Cables enter a robot's base and turn upward through a spinning pulley. Something must keep them off it and hold them in place just before the turn. Dimensions are from the pulley's axis, heights downward from the drive plate.

- The pulley is 68.5 mm across its flanges, ends 20.5 mm down and runs at up to 5,700 rpm.
- Four standoffs with M4 threads end 22 mm down, at x ±30, y ±40.
- A plastic tube, 27 mm outside, carries the cables up the axis and turns only with the arm. It ends 25 mm down.
- Two cable clamps hang below, centred at y ±27. Each has two M3 screws 30 mm apart along x, through ears 2 mm thick.
- The clamps take the tug of a moving bundle 18 mm thick.
- Dry air inside the closed base; 1,000 a year.

A flat plate on the four standoffs does both jobs, so it is cut by laser from 2 mm DC01 steel, tapped and zinc plated, with no bend.

Its outline is drawn round the standoffs with 6 mm corners and measures 72 × 92 mm. That covers the pulley's 68.5 mm with almost 2 mm to spare on the narrow side. The plate's upper face lies 1.5 mm below the pulley. The middle hole is 29 mm, 1 mm clear of the tube all round, and the tube's end reaches 1 mm through it, so the cables never meet a steel edge.

The clamps screw straight into the plate: 2 mm gives an M3 thread four turns, enough for a cable clamp. A screw 4 mm long through the 2 mm ear ends flush and stays away from the pulley. The M4 holes are 4.5 mm.

The part in OpenSCAD (millimetres):

```openscad
// J1 belt guard. z = 0 is its lower face, 24 mm below the drive plate; z points up, toward the pulley.

$fn = 96;
eps = 0.01;

CLEAR_4 = 4.5;
SIZE_25_BORE = 29;

function grid(du, dv, about = [0, 0]) =
    [for (s = [[1, 1], [-1, 1], [-1, -1], [1, -1]]) about + [s.x * du / 2, s.y * dv / 2]];

GUARD_POSTS = grid(60, 80);
GUARD_CLAMP_Y = 27;
SHEET = 2;
CLAMP_HOLES = [15, -15];  // along x, in each clamp
CLAMP_SCREW = 3;

// The face inside a string drawn taut round the circles.
module contour(spots, r) {
    hull()
        for (spot = spots)
            translate(spot) circle(r);
}

// A flat outline less round holes.
module flat() {
    difference() {
        contour(GUARD_POSTS, 6);
        circle(d = SIZE_25_BORE);
        for (spot = GUARD_POSTS)
            translate(spot) circle(d = CLEAR_4);
    }
}

module belt_guard_holes() {
    // clamp screws
    for (way = [1, -1], x = CLAMP_HOLES)
        translate([x, way * GUARD_CLAMP_Y, -eps])
            cylinder(d = CLAMP_SCREW, h = SHEET + 1 + eps);
}

difference() {
    linear_extrude(SHEET) flat();
    belt_guard_holes();
}
```
